- Job: the base under a two-armed robot's hollow column; it ties the column to a steel cell floor.
- Datum: floor level under the robot's turning axis; x to the side, y forward.
- Column: flat base 382 mm wide, from y = −276 to 158, its underside 25 mm above the floor. Eight M10 threads, 19 mm deep, face down at (±60, 116), (±146, 16), (±146, −134), (±60, −232). They can only be reached from below.
- Floor: flat plate with M16 threads at (±66, −88), (±112, −88), (±118, −38), (±106, 12), tightened from inside the column.
- Cables rise from the floor round (0, −70) and need 80 mm.
- A connector panel stands on top, held by M6 screws at x = −60, 0 and 60, y = 22.
- Overturning moment 2.2 kN m. People's shoes and trolleys meet the rim.
- Room: 550 mm square. 200 a year.

The part is a flat plate with holes, so it is laser cut from S235 and then milled; no pattern is needed. The 25 mm thickness takes an 11 mm deep counterbore for each M10 head from below and still leaves 14 mm under the head. The heads stay clear of the floor.

The outline is a four-arc oval of 410 × 458 mm. It stands 12 mm proud of the column at front and rear and 14 mm at the sides. That is just enough for a 12 mm radius on the top edge, which leaves no sharp step for shoes.

Eight 18 mm holes pass the M16 anchors with 2 mm of play for the floor plate's drilling. At 2.2 kN m the worst anchor pulls about 1.7 kN. A 90 mm hole lets the cables through, and three M6 threads 12 mm deep hold the panel.

The part in FreeCAD (millimetres):

```python
"""Foot."""

import FreeCAD as App
import Part
from FreeCAD import Vector

PITCH = {2.5: 0.45, 3: 0.5, 4: 0.7, 5: 0.8, 6: 1, 10: 1.5}
CLEARANCE = {2.5: 2.7, 3: 3.4, 4: 4.5, 5: 5.5, 6: 6.6, 10: 11}
FOOT, FOOT_Y, FOOT_HALF, FOOT_EDGE = 25, -59, (205, 229), 12
FOOT_COUNTERBORE, ANCHOR_HOLE = (18, 11), 18
FOOT_SCREWS = [(side * x, y) for side in (1, -1) for x, y in ((60, 116), (146, 16), (146, -134), (60, -232))]
ANCHORS = [(side * x, y) for side in (1, -1) for x, y in ((66, -88), (112, -88), (118, -38), (106, 12))]  # M16 cap screws into the cell's floor plate, tightened from inside the column
FLOOR_ENTRY = (0, -70, 90)  # the cabinet's cables come up through the foot


def drill(shape, points, d, depth, z):
    """Holes that go down from points at height z."""
    return shape.cut([Part.makeCylinder(d / 2, depth, Vector(x, y, z - depth)) for x, y in points])


def tap(shape, points, d, depth, z):
    """Blind threads, drilled three pitches deeper."""
    shape = drill(shape, points, d, depth, z)
    return drill(shape, points, d - PITCH[d], depth + 3 * PITCH[d], z)


def foot_outline():
    """A four-arc oval."""
    (half, long), end_r = FOOT_HALF, 185
    side_r = (half ** 2 + (long - end_r) ** 2 - end_r ** 2) / (2 * (half - end_r))
    corner = Vector(0, long - end_r, 0) + Vector(side_r - half, long - end_r, 0).normalize() * end_r
    x, y = corner.x, corner.y
    edges = []
    for s in (1, -1):
        for arc in (
            ((s * x, s * y), (0, s * long), (-s * x, s * y)),
            ((s * x, -s * y), (s * half, 0), (s * x, s * y)),
        ):
            edges.append(Part.Arc(*[Vector(px, FOOT_Y + py, 0) for px, py in arc]).toShape())
    return Part.Face(Part.Wire(edges))


PANEL_FEET = [(-60, 22), (0, 22), (60, 22)]
FOOT_THREADS = [(PANEL_FEET, 6, 12, FOOT)]

foot = foot_outline().extrude(Vector(0, 0, FOOT))
foot = foot.makeFillet(FOOT_EDGE, [e for e in foot.Edges if e.CenterOfMass.z > FOOT - 0.01])
foot = drill(foot, [FLOOR_ENTRY[:2]], FLOOR_ENTRY[2], FOOT, FOOT)
foot = drill(foot, ANCHORS, ANCHOR_HOLE, FOOT, FOOT)
foot = drill(foot, FOOT_SCREWS, CLEARANCE[10], FOOT, FOOT)
foot = drill(foot, FOOT_SCREWS, *FOOT_COUNTERBORE, FOOT_COUNTERBORE[1])
foot = tap(foot, *FOOT_THREADS[0])

result = foot
Part.show(result)
```
